On top of a cabinet's base, a moulding 38 mm high runs round the front and both sides and carries the upper cabinet. The back needs a piece to complete the ring. It faces the wall and is never seen.

Depths count from the cabinet's back plane. The side mouldings' inner faces are 870 mm apart. Underneath is the base's 18 mm top board, which begins at 6 mm; the first 6 mm are the edge of the back panel. Above lies a second rail, 800 mm long and 22 mm deep from the back plane, on which the upper cabinet's rear edge rests. Bolts and nuts begin at 77 mm.

The upper cabinet, full, weighs up to 1,000 N. Make 200 a year, and keep them cheap.

Nobody sees this piece, so it gets no profile: a plain pine bar, 870 x 38 x 22 mm, sawn from planed stock. Length and height follow from the ring.

The depth is the real choice. At 22 mm, the rail above is supported over its full depth, and 16 mm lie on the top board for glue; the other 6 mm only cover the back panel's edge. Load doesn't ask for more. If the whole 1,000 N stood on this one bar, it would press on the top board with 1,000 / (870 x 16) = 0.07 MPa.

Glue alone holds it, above and below, so it has no holes.

CAD program (CadQuery, mm):

```python
"""Nosing back."""

import cadquery as cq

FRAME_T = 22
BASE_W = 1000
NOSING = [(9, 0), (9, 4), (13, 7, -5), (17, 7), (17, 12), (14, 15, -3), (1, 24, 18), (1, 31), (-2, 34, -3), (-12, 38, 24)]
NOSING_IN = 65
NOSING_H = NOSING[-1][1]

rail = (
    cq.Workplane("XY")
    .box(BASE_W - 2 * NOSING_IN, FRAME_T, NOSING_H, centered=(True, False, False))
    .translate((0, -FRAME_T, 0))
)

result = rail
```
